- Holds down the foot of a bolt-on breaker, should one ever be fitted in place of a rail-mounted one. Until then it is parked beside its bay, turned round.
- One M4 screw with an 8 mm head holds it to a steel pan. Distances below are from that screw.
- The foot is 4 mm thick. The clip reaches over it as far as 22 mm from the screw, and must draw back 8 mm with the screw only loosened.
- Parked, it has the box's side 26.8 mm away on the outside. On the inside a rail-mounted breaker's catch comes within 4.9 mm, from 3.4 mm above the pan. The next clip's screw is 36 mm along.
- Load: 20 N on a handle 84 mm above the pan, over an 80 mm foot, lifts the foot's edge with 21 N.
- Dry cupboard; 69,000 a year.

At 69,000 a year a strip die pays, so the clip is stamped from 1.2 mm DC01 and zinc-plated.

Two prongs, 7.5 mm wide, are joggled up by 4 mm, the thickness of the foot they hold. The 12.5 x 4.5 mm slot lets the clip slide 8 mm on its screw, so a foot comes free without the screw being taken out.

The weakest place is beside the slot, at the edge of the screw's head. There 21 N acts on a lever of 18 mm. The section is 22.5 x 1.2 mm, with a modulus of 5.4 mm³, so the stress is 21 x 18 / 5.4 = 70 MPa, about half of what soft steel bears. Two pressed ribs stiffen the plate there and leave room for the screw's head.

The clip is 27 mm wide, which leaves 9 mm to the next one. Parked with its prongs outward, it stays 4.8 mm off the box's side. Inward, they would run into the rail-mounted breaker.

The model, in build123d:

```python
"""Bay clip. Its two joggled prongs hold down the foot of a bolt-on breaker; beside a rail-mounted one it is parked with them outward.

X runs from the clip's heel toward the prongs, and Z up from the pan. The screw stands at X = 4.5 when the prongs reach furthest from it."""

import math
from typing import NamedTuple
from build123d import *

BOX_T, BEND_R = 1.2, 1
M4_CLEAR = 4.5
CLIP_W, CLIP_BASE, CLIP_L, CLIP_STEP, CLIP_RAMP, CLIP_PRONG = 27, 17, 26.5, 4, 60, 7.5
CLIP_SCREW = 4.5
CLIP_SLOT = 12.5
CLIP_RIB = 8
CLIP_CORNER = 1.5
RIB_X, RIB_L, RIB_W, RIB_H = 10.2, 8.5, 3.6, 0.8
UP = (Align.CENTER, Align.CENTER, Align.MIN)
CUT = Mode.SUBTRACT


class Fold(NamedTuple):
    """A strip folded along its middle line, with one inside radius."""
    plane: Plane
    path: list
    thickness: float
    radius: float

    def section(self):
        points = [Vector(*point) for point in self.path]
        ways = [(b - a).normalized() for a, b in zip(points, points[1:])]
        edges, corners = {1: [], -1: []}, []
        for k, point in enumerate(points):
            a, b = ways[max(k - 1, 0)], ways[min(k, len(ways) - 1)]
            for side, edge in edges.items():
                edge.append(point + Vector(-a.Y - b.Y, a.X + b.X) * side * self.thickness / 2 / (1 + a.dot(b)))
                if 0 < k < len(ways):
                    corners.append((edge[-1], self.radius + self.thickness * (a.cross(b).Z * side < 0)))
        with BuildSketch() as sketch:
            Polygon(*edges[-1], *reversed(edges[1]), align=None)
            for corner, size in corners:
                fillet(sketch.vertices().sort_by_distance(corner)[0], size)
        return self.plane * sketch.sketch


def bay_clip_fold():
    low, run = BOX_T / 2, CLIP_STEP / math.tan(math.radians(CLIP_RAMP))
    return Fold(Plane.XZ, [(0, low), (CLIP_BASE, low), (CLIP_BASE + run, low + CLIP_STEP), (CLIP_L, low + CLIP_STEP)], BOX_T, BEND_R)


fold = bay_clip_fold()
ramp = (Vector(fold.path[1]) + Vector(fold.path[2])) / 2
with BuildPart() as clip:
    extrude(fold.section(), amount=CLIP_W / 2, both=True)
    with Locations(Location((ramp.X, 0, ramp.Y), (0, 90 - CLIP_RAMP, 0))):
        Box(CLIP_L, CLIP_W - 2 * CLIP_PRONG, CLIP_L, align=UP, mode=CUT)
    ends = clip.edges().filter_by(Axis.Z).group_by(Axis.X)
    fillet(ends[0] + ends[-1], CLIP_CORNER)
    with BuildSketch():
        with Locations((CLIP_SCREW + (CLIP_SLOT - M4_CLEAR) / 2, 0)):
            SlotOverall(CLIP_SLOT, M4_CLEAR)
    extrude(amount=BOX_T, mode=CUT)
    for z, mode in ((BOX_T, Mode.ADD), (0, CUT)):
        with BuildSketch(Plane.XY.offset(z)):
            with Locations((RIB_X, -CLIP_RIB), (RIB_X, CLIP_RIB)):
                SlotOverall(RIB_L, RIB_W)
        extrude(amount=RIB_H, taper=45, mode=mode)

result = clip.part
```
